We need the second half of the primary for a 40 W flyback transformer: 24 turns laid over the secondary, carrying an estimated 0.8 A rms in 65 kHz pulses, 100,000 a year. It sits on tape 18.8 mm in diameter, between margin bands 14 mm apart, and another 0.75 mm of tape and control winding must still fit over it inside a core window 22.7 mm across. Both ends leave at the same flange through 1.1 mm slots, 1.2 mm either side of the centre line, and end on 1 mm pins 2.54 mm either side of that line and 12.7 mm from the coil's middle, in a gap of 2.4 mm above the circuit board, which lies 13 mm below the coil's axis.

Both pins are at one flange, so the winding goes out and back: 12 turns each way, with no lead crossing the finished coil. It is spindle-wound in copper, with three 0.315 mm strands in hand.

The strands have 3 × 0.078 = 0.23 mm² of copper, so 0.8 A gives 3.4 A/mm². At 65 kHz current keeps to about the outer 0.26 mm of a wire. These strands are thinner than that from surface to centre, so all their copper works.

Side by side, 12 × 3 × 0.315 mm takes 11.3 mm of the 14 mm, which leaves room for enamel. Two layers fit in a depth of 0.75 mm. One round wire of the same section would be 0.55 mm thick, and its two layers would leave only 0.1 mm to the core.

Each lead, about 0.65 mm thick, passes its 1.1 mm slot and is wrapped on its pin over 1.6 mm, inside the 2.4 mm gap.

The model, in CadQuery:

```python
"""Outer primary winding. The origin is the coil's middle, its axis is Z, and up from the circuit board is +X."""

from itertools import accumulate
from math import copysign, sqrt
import cadquery as cq

PLAY = 0.2
GRID = 2.54
AXIS_H = 13
BOBBIN_TUBE = 12.6
BOBBIN_L = 21
FLANGE = 1.2
BOBBIN_FOOT = 2.4
ROW_PINS = 6
PIN_D = 1
WRAP_H = 1.6
PRIMARY_ROW, PRIMARY_PITCH = -5 * GRID, 2 * GRID
SECONDARY_ROW, SECONDARY_PITCH = 6.5 * GRID, 1.5 * GRID  # its bare ends lie 8 from the mains windings
WINDING_L, TAPE, TAPE_W = 14, 0.15, BOBBIN_L - 2 * (FLANGE + PLAY)
SLOT_PITCH = 2.4
SECONDARY_WIRE = 0.8
LAYER_R = list(accumulate((BOBBIN_TUBE / 2, 0.75, TAPE, 2.05, TAPE, 0.75, TAPE, 0.45, TAPE)))


def row(count, pitch, centre=0):
    return [centre + (n - (count - 1) / 2) * pitch for n in range(count)]


BOBBIN_PINS = [(y, z) for z, pitch in ((PRIMARY_ROW, PRIMARY_PITCH), (SECONDARY_ROW, SECONDARY_PITCH)) for y in row(ROW_PINS, -pitch)]
SLOT_Y = 2 * row(ROW_PINS, -SLOT_PITCH)  # one for each pin
WINDINGS = {0: (0.65, (0, 1)), 2: (1, range(6, 12)), 4: (0.65, (2, 3)), 6: (0.35, (4, 5))}  # layer: its leads' diameter, its pins


def layer(n, width):
    """The room that the n-th layer fills on the bobbin."""
    return cq.Workplane("XY").circle(LAYER_R[n + 1]).circle(LAYER_R[n]).extrude(width / 2, both=True)


n = 4

(lead, pins), radius, low = WINDINGS[n], (LAYER_R[n] + LAYER_R[n + 1]) / 2, BOBBIN_FOOT - PLAY - WRAP_H / 2 - AXIS_H
coil = layer(n, WINDING_L)
for pin in pins:
    y, side = SLOT_Y[pin], copysign(1, BOBBIN_PINS[pin][1])
    x, drop, wrap = -sqrt(radius ** 2 - y ** 2), side * (TAPE_W + FLANGE) / 2, (low, *BOBBIN_PINS[pin])
    start = (x, y, side * (WINDING_L / 2 - 1))
    way = cq.Wire.makePolygon([cq.Vector(*p) for p in (start, (x, y, drop), (low, y, drop), wrap)]).fillet(0.8 * lead)
    wire = cq.Workplane(cq.Plane(origin=start, normal=(0, 0, side))).circle(lead / 2).sweep(way)
    post = cq.Workplane("YZ", origin=wrap)
    turns = post.circle(PIN_D / 2 + min(lead, SECONDARY_WIRE)).extrude(WRAP_H / 2, both=True)
    bore = post.circle(PIN_D / 2 + 0.02).extrude(WRAP_H / 2, both=True)
    coil = coil.union(wire).union(turns).cut(bore)

result = coil
```
